This part turns the camera tray of a drone through 105° when a 17-tooth aluminium pinion of module 0.8, at 26 mm centres, drives it. It sits on the pivot axis between the shoulder of a hub, which has a 5.96 mm spigot, and the tray's 2 mm side plate, with 6 mm between them; the side plate has M3 clearance holes 9.5 mm either side of the axis. The peak torque is 1.14 N·m, the pinion covers 5.3 mm of the width, nothing is lubricated, and one for each of 300 drones a year is needed.

Centres of 26 mm at module 0.8 call for 65 teeth in all, so this wheel has 48. It is 40 mm across the tips.

The force at the teeth is 1.14 / 0.0192 = 59 N. With a form factor of 0.41 the stress is 59 / (0.8 × 5.3 × 0.41) = 34 MPa, about half of what acetal yields at. That is enough for a peak that only a stalled servo reaches, and acetal runs dry on aluminium.

The teeth go all the way round although 105° would do. A full disc can be turned and then hobbed on its own bore, which keeps the teeth true to the axis.

The 6 mm bore centres it on the spigot. Two M3 threads through the wheel take screws from the side plate, so torque passes straight into the tray and not through the hub.

The model, in CadQuery:

```python
"""Pitch wheel."""

import math
import cadquery as cq

MODULE, BACKLASH, GEAR_W = 0.8, 0.06, 6
WHEEL_TEETH = 48
HUB_SPIGOT = 6
WHEEL_BOLT_R = 9.5


def polar(r, degrees):
    return r * math.cos(math.radians(degrees)), r * math.sin(math.radians(degrees))


def gear_profile(teeth):
    """Involute flanks, tips and roots of the teeth; tooth 0 points along +x."""
    pitch = MODULE * teeth / 2
    base, tip, root = pitch * math.cos(math.radians(20)), pitch + MODULE, pitch - 1.25 * MODULE
    involute = lambda r: math.sqrt(r * r - base * base) / base - math.acos(base / r)
    half = lambda r: math.degrees((math.pi * MODULE / 2 - BACKLASH) / (2 * pitch) + involute(pitch) - involute(r))
    at = lambda k, r, side: polar(r, k * step + side * half(r))
    middle, step = (root + tip) / 2, 360 / teeth

    profile = cq.Workplane("XY").moveTo(*at(0, root, -1))
    for k in range(teeth):
        profile = (
            profile
            .threePointArc(at(k, middle, -1), at(k, tip, -1))
            .threePointArc(at(k, tip, 0), at(k, tip, 1))
            .threePointArc(at(k, middle, 1), at(k, root, 1))
            .threePointArc(polar(root, (k + 0.5) * step), at(k + 1, root, -1))
        )
    return profile.close()


WHEEL_HOLES = [(s * WHEEL_BOLT_R, 0) for s in (-1, 1)]

wheel = (
    gear_profile(WHEEL_TEETH)
    .extrude(GEAR_W)
    .faces(">Z")
    .workplane(origin=(0, 0, GEAR_W))
    .hole(HUB_SPIGOT)
    .pushPoints(WHEEL_HOLES)
    .hole(2 * 1.5)
)

result = wheel
```
